- Holds the heel end of a padded cover on a foot plate. The cover wraps the plate's front and edges, and this piece catches behind the plate.
- Datum: the heel end of the cover's outline. The outline is 130 mm wide, with corners of 44 mm radius.
- A steel bracket lies flat against the back of the plate from 21 mm onward.
- The toe end is slipped on first. This end is then stretched over by hand, and must come off again for cleaning.
- Load: about 80 N when the foot pulls at the boot, its share of 250 N among three holders.
- Wiped with disinfectant. 300 a year.

The bracket decides the depth. It starts 21 mm from the heel end, so the pocket is 20 mm deep and leaves 1 mm. Any deeper and it would ride up on the steel.

I cut it from the roll in 1.5 mm imitation leather, which wipes clean and gives enough to be stretched over the plate's corners. The outer edge follows the cover's outline exactly, 44 mm corners included, so the two are sewn edge to edge. The inner edge is a straight cut, about 116 mm long.

The seam runs round the heel for some 129 mm: 42 mm straight and 44 mm round each corner. At 80 N that is 0.6 N for each millimetre of stitching, so a single row is enough.

CAD program (OpenSCAD, mm):

```openscad
// Heel pocket. x runs toward the toes, and the heel end of the cover's outline is at x = -42; the top face lies against the plate's back.

$fn = 360;

SOLE_T0 = -42;
SOLE_T1 = 246;
SOLE_W = 130;
SOLE_R = 44;
SKIN_T = 1.5;
HEEL_POCKET_L = 20;

start = SOLE_T0 - 1;
end = SOLE_T0 + HEEL_POCKET_L;

module sole() {
    offset(r = SOLE_R)
        translate([SOLE_T0 + SOLE_R, -SOLE_W / 2 + SOLE_R])
            square([SOLE_T1 - SOLE_T0 - 2 * SOLE_R, SOLE_W - 2 * SOLE_R]);
}

module backing() {
    linear_extrude(height = SKIN_T)
        intersection() {
            sole();
            translate([start, -SOLE_W / 2 - 1])
                square([end - start, SOLE_W + 2]);
        }
}

backing();
```
